Design the captive female nut of a 1/4 inch face seal joint on a gas gauge; 3,000 a year. Sizes are from its open mouth inward.

It screws on a 9/16-18 UNF male end with 8.4 mm of thread, has 19.05 mm flats and is 20.6 mm long. When tight, the gauge's sealing bead stands at 12.7, with a gasket 11.9 mm across and 0.7 mm thick in front of it, which must be guided in and centred. Behind the bead come an 11.4 mm head, from 13.1 to 15.5, and a 12.65 mm collar ending at 17.5, which the nut pulls on. The neck behind is 8.9 mm across.

The nut must turn freely on these. It is tightened dry, stainless on stainless, an eighth of a turn past finger tight, and remade many times. Helium must get in and out at the joint for leak tests.

I saw hexagon bar of 316, so that the spanner flats need no milling, and turn the rest. Dry stainless threads gall, so the inside is silvered.

The thread ends in a relief 14.5 mm across and 2.2 mm long. A gasket could catch on the step behind it, so a cone of about 30 degrees leads down to a plain 12.9 mm bore. That bore centres the gasket within 0.5 mm a side and clears the 12.65 mm collar.

At 17.5 the bore steps in to 9.1 mm. The 3.1 mm of metal left behind is the shoulder that pulls the collar.

The hexagon is 11.6 mm long. Behind it the outside is turned to 17.6 mm, after a short 18.6 mm band. Two 1.5 mm holes at 14.2 open beside the narrower head, where there is a gap of 0.75 mm for helium.

The model, in build123d:

```python
"""Nut."""

from math import cos, radians, tan
from build123d import *

EDGE = 0.2
NUT_AF, NUT_L, HEX_L, BAND_D, BAND_L, BARREL_D = 19.05, 20.6, 11.6, 18.6, 1.2, 17.6
NUT_THREAD = 14.29
NUT_THREAD_L = 8.4
NUT_BORE = 12.9
NUT_BACK_BORE = 9.1
RELIEF_D, RELIEF_L, PORT_D, PORT_Z = 14.5, 2.2, 1.5, 14.2  # thread relief and leak test ports
FUNNEL_L = 1.4  # a 30 degree cone leads the gasket out of the relief
MOUTH_TO_BEAD = 12.7
COLLAR_END = 4.8
UP = (Align.CENTER, Align.CENTER, Align.MIN)


def rod(d, z0, z1, mode=Mode.ADD):
    with Locations((0, 0, z0)):
        Cylinder(d / 2, z1 - z0, align=UP, mode=mode)


def bore(d, z0, z1):
    rod(d, z0, z1, Mode.SUBTRACT)


def rims(part, *places):
    """The round edges at these (diameter, height)."""
    return [e for e in part.edges().filter_by(GeomType.CIRCLE) for d, z in places if abs(2 * e.radius - d) + abs(e.arc_center.Z - z) < 1e-4]


def radial(angle, z):
    """A place on the axis whose own z points outward."""
    return Pos(0, 0, z) * Rot(0, 0, angle) * Rot(0, 90, 0)


corner = NUT_AF / 2 / cos(radians(30))
bevel = (corner - BAND_D / 2) * tan(radians(30))
with BuildPart() as nut:
    with BuildSketch():
        RegularPolygon(corner, 6)
    extrude(amount=HEX_L)
    with BuildSketch(Plane.XZ):
        Polygon((0, 0), (BAND_D / 2, 0), (2 * corner - BAND_D / 2, 2 * bevel), (2 * corner - BAND_D / 2, HEX_L - 2 * bevel), (BAND_D / 2, HEX_L), (0, HEX_L), align=None)
    revolve(axis=Axis.Z, mode=Mode.INTERSECT)
    rod(BAND_D, HEX_L, HEX_L + BAND_L)
    rod(BARREL_D, HEX_L, NUT_L)  # runs on to the standard's length behind the case
    bore(NUT_BACK_BORE, 0, NUT_L)
    bore(NUT_BORE, 0, MOUTH_TO_BEAD + COLLAR_END)
    bore(NUT_THREAD, 0, NUT_THREAD_L)
    bore(RELIEF_D, NUT_THREAD_L, NUT_THREAD_L + RELIEF_L)
    with Locations((0, 0, NUT_THREAD_L + RELIEF_L)):
        Cone(RELIEF_D / 2, NUT_BORE / 2, FUNNEL_L, align=UP, mode=Mode.SUBTRACT)
    chamfer(rims(nut, (BARREL_D, NUT_L)), 2 * EDGE)
    chamfer(rims(nut, (BAND_D, HEX_L + BAND_L), (NUT_THREAD, 0), (NUT_BACK_BORE, MOUTH_TO_BEAD + COLLAR_END)), EDGE)
    with Locations(radial(90, PORT_Z)):
        bore(PORT_D, -NUT_AF, NUT_AF)

result = nut.part
```
